Six rings, stacked in a 108 mm housing bore under a 200 N spring, set the heights of a turbomolecular pump's fixed vane discs, and the errors of the five under the top disc add up in its blade gap of 0.71 mm. This ring stands on a disc 0.5 mm thick, made of two loose halves with tabs reaching 105.6 mm across, and carries the next part 12 mm above that disc's underside; a rotor row 100 mm across spins inside it at 60,000 rpm. Under the disc, the ring below ends in a step 105.95 mm across and 1.8 mm high, while the part above reaches 1.5 mm down over this ring with a 106 mm bore; two per pump make 600 a year.

Height matters most here. The ring measures 11.5 mm between its clamping faces, the 12 mm spacing less the disc, and I allow 0.03 mm on it: the five rings under the top disc then take 0.15 mm at worst from its 0.71 mm gap. Turning it from 6061 tube lets the cuff, step and outside be cut in one chucking.

The bore is 101.5 mm, which clears the blades by 0.75 mm and still grips 2 mm of each tab. Below the lower face, a cuff 2 mm long with a 106 mm bore shuts in the two disc halves, so they can't slide apart. It also nests on the step of the ring below and keeps the stack in line. The disc and that step together are 2.3 mm high, so the cuff's end stays 0.3 mm clear and the spring's force goes through the disc.

The top carries the same 105.95 x 1.8 mm step for the next part. At 107.9 mm outside, the ring slides into the housing.

The model, in OpenSCAD:

```openscad
// Coarse spacer.

$fn = 360;

STACK_BORE = 108;
SHEET = 0.5;
SPACER_ID = 101.5;
SPACER_OD = STACK_BORE - 0.1;
CUFF_D = 106;  // each spacer's cuff shuts in the stator halves and nests on the step of the ring below
CUFF_H = 2;
STEP_D = CUFF_D - 0.05;
STEP_H = 1.8;
COARSE_PITCH = 12;

// Lathe profile [diameter, z], ... from z upward; each land is [diameter, z at which it ends].
function steps(z, lands) = [
    for (i = [0 : len(lands) - 1])
        each [[lands[i][0], i == 0 ? z : lands[i - 1][1]], lands[i]]
];

function reversed(points) = [for (i = [len(points) - 1 : -1 : 0]) points[i]];

// Half section between two lathe profiles.
module section(outside, inside) {
    polygon([for (p = concat(outside, reversed(inside))) [p[0] / 2, p[1]]]);
}

// Spacer, from the face that clamps the disc below.
module spacer(pitch) {
    height = pitch - SHEET;
    rotate_extrude()
        section(
            steps(-CUFF_H, [[SPACER_OD, height - STEP_H], [STEP_D, height]]),
            steps(-CUFF_H, [[CUFF_D, 0], [SPACER_ID, height]])
        );
}

spacer(COARSE_PITCH);
```
